This part closes the front of a thermal camera's pod on an outdoor robot, and carries the lens ring and a plug.

Datum: the pod's lower inner corner; x outward, y up.
- Tube end: corners (0,0), (88,0), (88,90), (59,145), (0,145), with a 1.2 mm gasket. M3 threads at (8,8), (80,8), (54,137), (8,137).
- Lens ring at (45,49): 62 mm across, with a 66 × 2 mm collar at its front and an O-ring centred 4.3 mm behind the collar's front. It reaches 12 mm back.
- Plug at (37,114): 28 mm across, collar 32 × 2 mm, O-ring at the same depth.
- A 2 mm cover plate lies in front and holds both collars down.
- The lens ends 31.7 mm ahead of the tube.
- IP55; 80 a year.

The lens sets the depth: 31 mm on a 1.2 mm gasket brings the front face 0.5 mm past the lens. At 80 a year a casting tool isn't worth it, and the O-rings want machined bores anyway, so I mill the part from 6061-T6 and paint it with the seats masked.

It is hollowed 25 mm deep from behind, which leaves a 6 mm front. The side walls are 5 to 6 mm, and the four corners stay solid round the screw holes, so the gasket has an unbroken land.

Each port is a plain bore, 0.3 mm over its ring or plug, with a recess 2.1 mm deep for the collar. The remaining 3.9 mm of bore is where the O-ring seals, and a 0.5 mm lead-in keeps its cord from being cut. The collars lie just below the face, so the cover plate rests flat. A 4 mm chamfer runs round the front edge.

The model, in OpenSCAD:

```openscad
// Right pod front. The origin is the pod's lower inner corner, but outward is -x here: the brief's x changes its sign. z points forward.

$fn = 180;

CLEAR_3 = 3.4;
LEAD_IN = 0.5;
POD_W = 88;
POD_H = 145;
POD_CREASE = 90;
POD_TOP_W = 59;
POD_FRONT_L = 31;
POD_END_T = 6;
PORT_PLAY = 0.3;
POD_CHAMFER = 4;
POD_PORTS = [[8, 8], [POD_W - 8, 8], [POD_TOP_W - 5, POD_H - 8], [8, POD_H - 8]];
LENS_AT = [45, 49];
LENS_D = 62;
SPOT_AT = [37, 114];
SPOT_D = 28;
COLLAR = 2;
eps = 0.01;

POD_SECTION = [[0, 0], [POD_W, 0], [POD_W, POD_CREASE], [POD_TOP_W, POD_H], [0, POD_H]];
COLLAR_SEAT = COLLAR + 0.1;

POD_CAP_ROOM = [
    [6, 18], [18, 6], [POD_W - 18, 6], [POD_W - 5, 19],
    [POD_W - 5, POD_CREASE - 1], [POD_TOP_W + 4, POD_H - 18],
    [POD_TOP_W - 18, POD_H - 6], [18, POD_H - 6], [6, POD_H - 18]
];
POD_CAP_ROOM_R = 7;

// An outline with its outer corners rounded.
module outline(points, r) {
    offset(r = r) offset(delta = -r) polygon(points);
}

// The section with a chamfer around its front face.
module chamfered_section(length, size) {
    hull() {
        linear_extrude(length - size) polygon(POD_SECTION);
        translate([0, 0, length - eps])
            linear_extrude(eps) offset(delta = -size) polygon(POD_SECTION);
    }
}

// A stepped bore through the end wall: collar seat, lead-in and port.
module port(d, length) {
    r = (d + PORT_PLAY) / 2;
    collar_r = (d + 2 * COLLAR + 1) / 2;
    seat = length - COLLAR_SEAT;
    rotate_extrude()
        polygon([
            [0, length - POD_END_T - eps],
            [r, length - POD_END_T - eps],
            [r, seat - LEAD_IN],
            [r + LEAD_IN, seat],
            [collar_r, seat],
            [collar_r, length + eps],
            [0, length + eps]
        ]);
}

// A cap that lies on the tube at z = 0.
module pod_front(length) {
    difference() {
        intersection() {
            linear_extrude(length) outline(POD_SECTION, 1);
            chamfered_section(length, POD_CHAMFER);
        }
        translate([0, 0, -eps])
            linear_extrude(length - POD_END_T + eps)
                outline(POD_CAP_ROOM, POD_CAP_ROOM_R);
        for (p = POD_PORTS)
            translate([p[0], p[1], -eps])
                cylinder(d = CLEAR_3, h = length + 2 * eps);
        translate(LENS_AT) port(LENS_D, length);
        translate(SPOT_AT) port(SPOT_D, length);
    }
}

mirror([1, 0, 0]) pod_front(POD_FRONT_L);
```
